Needed: 500 a year, to carry an air gripper's two soft fingers and feed each at 1 bar.

Datum: gripper axis at mid-height, y rearward, mm.

- Fingers point 45° either side of front, seated 15 from the axis. Their mouths are 13.7 × 13.4 with 3.5 corners, centred 3.35 outboard, clamped 1 to 2.5 beyond the seat.
- Manifold face at y 18: air holes at x ±11, O-rings 4 × 1.5, an M4 screw at x 0 reaching y 11.5. The rings must stay put during assembly.
- Post 15 across through the middle; a 19 boss comes down to z 3.5, arriving 0.4 rearward.
- Dowel 3 across at y −11, its tip at z −3.
- M5 elbows both sides, y 2.5, each open to its finger's air.
- Room beside the mouths: 13.8 high, x ±18.5, y from −18.5, 32 wide behind y 13.
- Enclosed and dry; mass is tight.

With a mass limit and no cleaner reaching it, aluminium 6061 is the right metal, milled from bar and anodised.

Each finger slides over a spigot that matches its mouth. The spigot is 5 mm long, so it backs the whole clamped zone, and its edge is chamfered by 0.6 mm to lead the rubber on.

A 3.5 mm gallery runs from the tail to each spigot's 5 mm bore. The elbow ports enter these galleries from flats at x ±17 and stop 1.4 mm short of the post's bore.

The O-ring pockets are 1.1 mm deep, which squeezes the 1.5 mm cord by 27% when the faces meet. Their dovetail mouths of 6.65 mm are smaller than the 7 mm rings and keep them in. The M4 thread sits between the pockets and pulls on both alike.

The boss pocket is a slot 19 mm wide and 19.8 long: it guides the boss sideways and lets it slide forward.

The model, in FreeCAD:

```python
"""Hub core."""

import math
import FreeCAD as App
import Part
from FreeCAD import Vector

LOWER_T = 6
HUB_H = 15
UNDER = LOWER_T + HUB_H  # underside of the upper plate
MID = LOWER_T + HUB_H / 2  # height of the fingers' axes and the air ways
EDGE = 0.4  # broken edges
LEAD_IN = 0.6
MOUTH = 0.5  # room between the boss's end and the floor of its slot
BOSS_D, BOSS_H = 19, 4  # the manifold's boss, which centres the hub core from side to side
SEAL_FACE = 18
DRAW = 0.4  # the plate comes down this far behind its place, clear of the O-rings, and the tail screw draws it home
TAIL_SCREW_D = 4
PORT_X = 11
PORT_D = 5
PORT_DRILL = 4.2
DRILL_POINT = 140
POST_D = 15
POST_TOP = UNDER - BOSS_H  # the rigid stop of the stack
DOWEL_D = 3
DOWEL_Y = -11
DOWEL_PLAY = 0.2
FINGER_ANGLE = 45  # of each finger's X, from straight ahead
FINGER_H = 16.4
PALM_CENTRE, PALM_R = (26, -32.5), 26
PALM_WALL = 3
SIDE_WALL = 1.5
CHAMBER_BACK = 10.2
CHAMBER_EDGE_R = 3.5
CORE_FACE = 15  # the root seats here
CHAMBER_PALM = PALM_CENTRE[1] + PALM_R + PALM_WALL
NECK_Y = (CHAMBER_BACK + CHAMBER_PALM) / 2
SPIGOT_W, SPIGOT_H = CHAMBER_BACK - CHAMBER_PALM, FINGER_H - 2 * SIDE_WALL
SPIGOT_L, SPIGOT_BORE = 5, 5
FLOOR_T, FLOOR_GAP = 0.6, 0.1  # each floor lies free of the core
FLOOR_TOP = FLOOR_T - HUB_H / 2
CORE_W, CORE_SIDE_END, CORE_NOSE, CORE_CORNER_R = 36, 6, 17, 0.7
SEAT_X = 17  # a flat for each elbow, 10 across
SEAT_FRONT = CORE_W / 2 - CORE_FACE / math.cos(math.radians(FINGER_ANGLE))  # it starts at the finger's face
TAIL_W, TAIL_START, TAIL_BLEND = 31, 10, 5.5
CORE_TOP, CORE_BOTTOM = -FLOOR_TOP - FLOOR_GAP, FLOOR_TOP + FLOOR_GAP
BOSS_SEAT = POST_TOP - MOUTH - MID  # floor of the slot that guides the boss
GALLERY_D, GALLERY_DEPTH = 3.5, 25.5  # from the tail to each spigot
SPIGOT_DRILL_DEPTH = 8.5
ELBOW_PORT_THREAD, ELBOW_PORT_DEPTH = 6.9, 8.1  # into the gallery, with a flat bottom that keeps off the post's bore
TAIL_THREAD, TAIL_DRILL_D, TAIL_DRILL_DEPTH = 7.6, 3.3, 8.7
O_RING_POCKET = 1.1
POCKET_D, POCKET_ANGLE = 7.2, 76  # at the floor of a dovetail, which keeps the O-ring in
POCKET_MOUTH = POCKET_D - 2 * O_RING_POCKET / math.tan(math.radians(POCKET_ANGLE))
DOWEL_HOLE_DEPTH = 4.5
ELBOW_Y = 2.5
SIDES = (-1, 1)


def finger_place(side):
    """A finger's frame. The left finger is the right one, turned over."""
    turn = App.Rotation(Vector(0, 1, 0), 0 if side > 0 else 180) * App.Rotation(Vector(0, 0, 1), FINGER_ANGLE - 90)
    return App.Placement(Vector(0, 0, 0), turn)


def drilled(d, depth, start, way):
    """A drilled hole with its point, from start along the unit vector way."""
    point = d / 2 / math.tan(math.radians(DRILL_POINT / 2))
    hole = Part.makeCylinder(d / 2, depth, start, way)
    return hole.fuse(Part.makeCone(d / 2, 0, point, start + way * depth, way))


def rims(part, radius, z):
    """The round edges of that radius at that height."""
    return [e for e in part.Edges if isinstance(e.Curve, Part.Circle)
            and abs(e.Curve.Radius - radius) < 1e-3 and abs(e.Curve.Center.z - z) < 1e-3]


def uprights(part, y):
    """The upright edges of the core at that y."""
    middle = (CORE_TOP + CORE_BOTTOM) / 2
    return [e for e in part.Edges if abs(e.CenterOfMass.z - middle) < 1e-3 and abs(e.CenterOfMass.y - y) < 1e-3]


def core_block():
    """The hub core's plan, extruded: a nose, a face for each finger, the sides and the tail."""
    a = math.radians(FINGER_ANGLE)
    side, tail = CORE_W / 2, TAIL_W / 2
    right = [((CORE_FACE - CORE_NOSE * math.cos(a)) / math.sin(a), -CORE_NOSE),
             (side, (side * math.sin(a) - CORE_FACE) / math.cos(a)),
             (side, CORE_SIDE_END), (tail, TAIL_START), (tail, SEAL_FACE)]
    outline = right + [(-x, y) for x, y in reversed(right)]
    points = [Vector(x, y, CORE_BOTTOM) for x, y in outline]
    plan = Part.Face(Part.makePolygon(points + points[:1]))
    block = plan.extrude(Vector(0, 0, CORE_TOP - CORE_BOTTOM))
    block = block.makeFillet(TAIL_BLEND, uprights(block, TAIL_START))
    return block.makeFillet(CORE_CORNER_R, uprights(block, SEAL_FACE))


def boss_slot():
    """Guides the manifold's boss from side to side, and lets it be drawn forward."""
    r, front, back, z = BOSS_D / 2, DRAW / 2 - DRAW, DRAW / 2 + DRAW, BOSS_SEAT
    wire = Part.Wire([
        Part.Arc(Vector(r, back, z), Vector(0, back + r, z), Vector(-r, back, z)).toShape(),
        Part.LineSegment(Vector(-r, back, z), Vector(-r, front, z)).toShape(),
        Part.Arc(Vector(-r, front, z), Vector(0, front - r, z), Vector(r, front, z)).toShape(),
        Part.LineSegment(Vector(r, front, z), Vector(r, back, z)).toShape(),
    ])
    return Part.Face(wire).extrude(Vector(0, 0, CORE_TOP - BOSS_SEAT))


core = core_block().cut(boss_slot())
slot_rim = [e for e in core.Edges if abs(e.CenterOfMass.z - CORE_TOP) < 1e-3
            and math.hypot(e.CenterOfMass.x, e.CenterOfMass.y) < BOSS_D / 2 + DRAW]
core = core.makeChamfer(EDGE, slot_rim)
core = core.cut(Part.makeCylinder(POST_D / 2, 2 * HUB_H, Vector(0, 0, -HUB_H)))
core = core.makeChamfer(EDGE, rims(core, POST_D / 2, CORE_BOTTOM))
core = core.cut(drilled(DOWEL_D + DOWEL_PLAY, DOWEL_HOLE_DEPTH, Vector(0, DOWEL_Y, CORE_BOTTOM), Vector(0, 0, 1)))

# elbows' seats and ports
for side in SIDES:
    x = SEAT_X if side > 0 else -SEAT_X - CORE_W
    core = core.cut(Part.makeBox(CORE_W, CORE_W, HUB_H, Vector(x, SEAT_FRONT, -HUB_H / 2)))
for side in SIDES:
    seat, inward = Vector(side * SEAT_X, ELBOW_Y, 0), Vector(-side, 0, 0)
    core = core.cut(Part.makeCylinder(PORT_D / 2, ELBOW_PORT_THREAD, seat, inward))
    core = core.cut(Part.makeCylinder(PORT_DRILL / 2, ELBOW_PORT_DEPTH, seat, inward))

# spigots
spigot_end = CORE_FACE + SPIGOT_L
spigot = Part.makeBox(SPIGOT_L, SPIGOT_W, SPIGOT_H, Vector(CORE_FACE, NECK_Y - SPIGOT_W / 2, -SPIGOT_H / 2))
spigot = spigot.makeFillet(CHAMBER_EDGE_R, [e for e in spigot.Edges
                                            if abs(e.CenterOfMass.x - CORE_FACE - SPIGOT_L / 2) < 1e-3])
spigot = spigot.makeChamfer(LEAD_IN, [e for e in spigot.Edges if abs(e.CenterOfMass.x - spigot_end) < 1e-3])
spigot_bore = drilled(SPIGOT_BORE, SPIGOT_DRILL_DEPTH, Vector(spigot_end, NECK_Y, 0), Vector(-1, 0, 0))
for side in SIDES:
    place = finger_place(side).toMatrix()
    core = core.fuse(spigot.transformed(place)).removeSplitter()
    core = core.cut(spigot_bore.transformed(place))

# tail: the screw's thread between the two galleries
forward = Vector(0, -1, 0)
tail = Vector(0, SEAL_FACE, 0)
core = core.cut(Part.makeCylinder(TAIL_SCREW_D / 2, TAIL_THREAD, tail, forward))
core = core.cut(drilled(TAIL_DRILL_D, TAIL_DRILL_DEPTH, tail, forward))
for side in SIDES:
    port = Vector(side * PORT_X, SEAL_FACE, 0)
    core = core.cut(Part.makeCone(POCKET_MOUTH / 2, POCKET_D / 2, O_RING_POCKET, port, forward))
    core = core.cut(drilled(GALLERY_D, GALLERY_DEPTH, port, forward))

result = core.removeSplitter()
Part.show(result)
```
